The upper fin of this glider also carries its camera. Stations are mm aft of the nose tip; radii are from the tail's axis.

The fin stands on a stub that ends at radius 55 with a streamlined section, station 940 to 1084, 15 thick. An aluminium tongue, 3.04 thick and 16 wide, holds it. The tongue leans aft 42°, its centre line crosses station 977 at radius 55, and it ends at radius 82.

A flap turns 20° each way on a line that also leans 42° and crosses station 1038 at radius 55. It reaches from radius 56.4 to 180. Its round nose shrinks from 5.1 to 2.3 mm radius, and a 2 mm pin holds its outer end.

The camera is 11 across and 22 long, with a thin two-core lead that enters the stub at station 996. It looks forward over a fuselage that rises 86 mm above the axis. Side load 10 N at mid-span; air to −70 °C; 50 needed yearly.

The camera needs height and the flap needs a long straight bay, so the camera goes on the tip. Its lens is at radius 188.5, about 100 mm above the highest part of the fuselage.

The fin is a hollow aerofoil with a skin of about 0.9 mm, open at the root. Resin drains out there in printing, and the lead passes the same way. The tongue slides 27 mm of radius into a walled socket, and webs tie the socket to both skins. The 10 N side load acts 85 mm out along the leaning tongue's line, so it puts 0.85 N m on the tongue, or 34 MPa.

Behind the hinge line the fin is cut away for the flap, with a round cove 0.45 mm clear of the flap's nose. The outer pin goes in through the tip.

The pod is 20 mm across and tapers over 72 mm, on a neck blended into the fin. A set screw in a brass insert holds the camera in its 11.3 mm bore.

Printed in tough resin, standing on supports that keep its open root clear of the build plate, the shape needs no mould.

CAD program (CadQuery, mm):

```python
"""Camera fin."""

import math
import cadquery as cq

WALL = 1.0
BOND = 0.1  # glue line
TRAILING_EDGE = 1.0
SKIN = 0.9
FIN_ROOT, FIN_TIP, FIN_TOP = 55, 181, 188
ROOT_LE, ROOT_TE, ROOT_T = 940, 1084, 15
TIP_LE, TIP_TE, TIP_T = 1102, 1172, 6.6
HINGE_X = 1038
HINGE_SWEEP = 42
COVE_GAP = 0.45
FIN_SCREW = (971, 48)
FIN_CAP = [(FIN_TIP + 1, 1103.3, TIP_TE, 6.4), (184, 1106.5, 1165, 5.8), (186.5, 1113, 1148, 4.2), (FIN_TOP, 1121, 1134, 1.6)]
TONGUE_T, TONGUE_W, TONGUE_R = 3.04, 16, (42, 82)
TAIL_SERVO_R = 30.6
POD_X, POD_R, POD_DROOP, CAMERA_D, CAMERA_L, CAMERA_SCREW = 1078, 188.5, 3.5, 11, 22, 11
POD = [(0, 7), (4, 8.4), (16, 10), (34, 8.6), (56, 4.6), (72, 1.6)]  # behind its face, radius
POD_SEAM = (15, 0.4, 0.25)  # behind its face, width, depth
POD_NECK = [(168, 1087, 1120, 4), (172, 1090, 1126, 6), (176, 1092.5, 1132, 7.6), (180, 1093, 1136, 11), (183, 1093, 1136, 14)]  # blends the fin into the pod: radius, nose, tail, thickness


def turned(angle, radius=1.0):
    return radius * math.cos(math.radians(angle)), radius * math.sin(math.radians(angle))


def mix(a, b, share):
    return [u + (v - u) * share for u, v in zip(a, b)]


def prism(points, half):
    """An outline in x z drawn out to the same distance on both sides of the fin's middle."""
    return cq.Workplane("XZ", origin=(0, half, 0)).polyline(points).close().extrude(2 * half)


def foil_half(u):
    """Half thickness of a four-digit aerofoil at a share of its chord, as a share of its thickness."""
    return 5 * (0.2969 * math.sqrt(u) - 0.126 * u - 0.3516 * u**2 + 0.2843 * u**3 - 0.1036 * u**4)


def curve(points):
    return cq.Edge.makeSpline(points, parameters=list(range(len(points))))


def foil(r, nose, chord, thick):
    """An aerofoil with a blunt trailing edge, along x at a radius."""
    def point(u, side):
        return cq.Vector(nose + u * chord, side * (foil_half(u) * thick + u * TRAILING_EDGE / 2), r)

    shares = [(k / 8) ** 2 for k in range(9)]
    points = [point(u, -1) for u in shares[:0:-1]] + [point(u, 1) for u in shares]
    return cq.Wire.assembleEdges([curve(points), cq.Edge.makeLine(points[-1], points[0])])


def foil_cell(r, nose, chord, thick, start, end):
    """The room inside an aerofoil's skin between two distances along x."""
    def point(x, side):
        u = (x - nose) / chord
        return cq.Vector(x, side * (foil_half(u) * thick + u * TRAILING_EDGE / 2 - SKIN - 0.03), r)

    low, high = [[point(start + (end - start) * k / 5, side) for k in range(6)] for side in (-1, 1)]
    return cq.Wire.assembleEdges([curve(low), cq.Edge.makeLine(low[-1], high[-1]), curve(high[::-1]), cq.Edge.makeLine(high[0], low[0])])


def fin_foil(r):
    nose, tail, thick = mix((ROOT_LE, ROOT_TE, ROOT_T), (TIP_LE, TIP_TE, TIP_T), (r - FIN_ROOT) / (FIN_TIP - FIN_ROOT))
    return nose, tail - nose, thick


def hinge_x(r, root=HINGE_X):
    return root + (r - FIN_ROOT) * math.tan(math.radians(HINGE_SWEEP))


def flap_radius(r):
    """Half the fin's thickness on the hinge line."""
    nose, chord, thick = fin_foil(r)
    u = (hinge_x(r) - nose) / chord
    return foil_half(u) * thick + u * TRAILING_EDGE / 2


SWEPT_COS, SWEPT_SIN = turned(HINGE_SWEEP)
TAIL_SERVO = cq.Plane((hinge_x(TAIL_SERVO_R), 0, TAIL_SERVO_R), (-SWEPT_COS, 0, SWEPT_SIN), (SWEPT_SIN, 0, SWEPT_COS))  # its z is the hinge line
HINGE_PIN = (FIN_TIP - TAIL_SERVO_R) / SWEPT_COS - 8
POD_AXIS = cq.Location(cq.Vector(POD_X, 0, POD_R), cq.Vector(0, 1, 0), 90 + POD_DROOP)


def tongue_outline(grow=0.0):
    """The fin's tongue in station and radius; it slides in along the hinge line."""
    half, root = (TONGUE_W / 2 + grow) / SWEPT_COS, FIN_SCREW[0] + (FIN_ROOT - FIN_SCREW[1]) * SWEPT_SIN / SWEPT_COS
    low, high = TONGUE_R[0] - grow, TONGUE_R[1] + grow
    return [(hinge_x(low, root) - half, low), (hinge_x(low, root) + half, low), (hinge_x(high, root) + half, high), (hinge_x(high, root) - half, high)]


def cove(r):
    radius = flap_radius(r) + COVE_GAP
    return cq.Wire.assembleEdges([cq.Edge.makeEllipse(radius / SWEPT_COS, radius, pnt=cq.Vector(hinge_x(r), 0, r))])


def lip(r):
    return hinge_x(r) - (flap_radius(r) / 2 + 0.9) / SWEPT_COS, r


def cell(r):
    return foil_cell(r, *fin_foil(r), fin_foil(r)[0] + 4, hinge_x(r) - (flap_radius(r) + COVE_GAP + SKIN) / SWEPT_COS)


room = (
    cq.Workplane(obj=cq.Solid.makeLoft([cell(FIN_ROOT - 1), cell(FIN_TIP - 2)], True))
    .cut(prism(tongue_outline(SKIN + BOND), TONGUE_T / 2 + WALL + BOND))  # socket of the tongue
    .cut(prism(tongue_outline(SKIN + BOND + 0.2), 20).cut(prism(tongue_outline(-1.5), 20)))  # webs from its rim to both skins
)

# the pod and its camera's room, along z from the pod's face
seam_r = max(r for _, r in POD) - POD_SEAM[2]
pod = (
    cq.Workplane("XZ")
    .moveTo(0, 0)
    .lineTo(POD[0][1], POD[0][0])
    .spline([(r, x) for x, r in POD[1:]], includeCurrent=True)
    .lineTo(0, POD[-1][0] + 1)
    .close()
    .revolve(360, (0, 0), (0, 1))
    .cut(cq.Workplane("XY", origin=(0, 0, POD_SEAM[0] - POD_SEAM[1] / 2)).circle(seam_r + 1).circle(seam_r).extrude(POD_SEAM[1]))
)
camera = cq.Workplane("XY", origin=(0, 0, -1)).circle((CAMERA_D + 0.3) / 2).extrude(CAMERA_L + 1)
camera_room = (
    cq.Workplane("XZ")
    .polyline([(0, 0), (CAMERA_D / 2 - 1, 0), (CAMERA_D / 2 - 1, CAMERA_L + 1), (7.5, CAMERA_L + 4), (6.8, 36), (3, 54), (0, 54)])
    .close()
    .revolve(360, (0, 0), (0, 1))
)
camera_screw = cq.Workplane("XZ", origin=(0, 1 - CAMERA_D / 2, CAMERA_SCREW)).circle((3.5 + BOND) / 2).extrude(7)

fin = (
    cq.Workplane(obj=cq.Solid.makeLoft([foil(FIN_ROOT, *fin_foil(FIN_ROOT)), *[foil(r, nose, tail - nose, thick) for r, nose, tail, thick in FIN_CAP[:1]]], True))
    .union(cq.Solid.makeLoft([foil(r, nose, tail - nose, thick) for r, nose, tail, thick in FIN_CAP]))
    .union(pod.val().moved(POD_AXIS))
    .union(cq.Solid.makeLoft([foil(r, nose, tail - nose, thick) for r, nose, tail, thick in POD_NECK]))
    .cut(room)
    .cut(prism([lip(FIN_ROOT - 1), (1200, FIN_ROOT - 1), (1200, FIN_TIP), lip(FIN_TIP)], 20))  # the flap's bay
    .cut(cq.Solid.makeLoft([cove(FIN_ROOT - 1), cove(FIN_TIP)], True))
    .cut(prism(tongue_outline(BOND), TONGUE_T / 2 + BOND))
    .cut(cq.Workplane(TAIL_SERVO).workplane(offset=HINGE_PIN).circle((2 + BOND) / 2).extrude(24))
    .cut(camera.val().moved(POD_AXIS))
    .cut(camera_room.val().moved(POD_AXIS))
    .cut(cq.Workplane("XY", origin=(POD_X + CAMERA_L + 10, 0, POD_R - 2)).circle(1.5).extrude(-18))  # the lead goes down into the fin
    .cut(camera_screw.val().moved(POD_AXIS))
)

result = fin
```
